A laboratory cabinet has a hinged front door, 3.6 kg, that turns on a vertical axis at its left edge. This part is the upper pivot.

- It hangs from the underside of a fixed 3 mm top strip. An M3 x 8 countersunk screw comes down through the strip on the pivot axis.
- It runs in a plastic flanged bush in the door, 6.04 mm bore and 8 mm long, whose upper face lies at the strip's underside. The hole below the bush ends 10 mm under the strip.
- The lower pivot carries the weight. The upper one takes about 13 N sideways.
- The strip, with the pivot already on it, is lowered onto the closed door.
- The door swings 110 degrees, by hand. The area is wiped down with damp cloths.
- 100 are needed a year.

The load is small: 13 N over 6 x 8 mm of bush is 0.27 N/mm². Fit and a clean running surface settle the part.

I turn it from 303 stainless bar, which cuts freely and needs no coating that the bush could wear through. The diameter is 5.98 mm, so it has 0.06 mm of play in the bush. At 8 mm long it fills the whole bush and stays 2 mm clear of the hole's end.

An M3 thread runs right through, which avoids a blind tapped hole in so short a piece. The screw engages 5 mm of it, and 1.5 mm of wall remains round the thread. A 0.5 mm chamfer on the lower end finds the bush as the strip comes down. The upper end stays flat and square to seat against the strip. After parting off, the pin is tumbled and passivated.

CAD program (FreeCAD, mm):

```python
"""Pivot pin."""

import FreeCAD as App
import Part
from FreeCAD import Vector

pin = Part.makeCylinder(5.98 / 2, 8, Vector(0, 0, -8))
pin = pin.makeChamfer(0.5, [e for e in pin.Edges if e.BoundBox.ZMax < -7.9])
pin = pin.cut(Part.makeCylinder(3 / 2, 8, Vector(0, 0, -8)))  # M3

result = pin
Part.show(result)
```
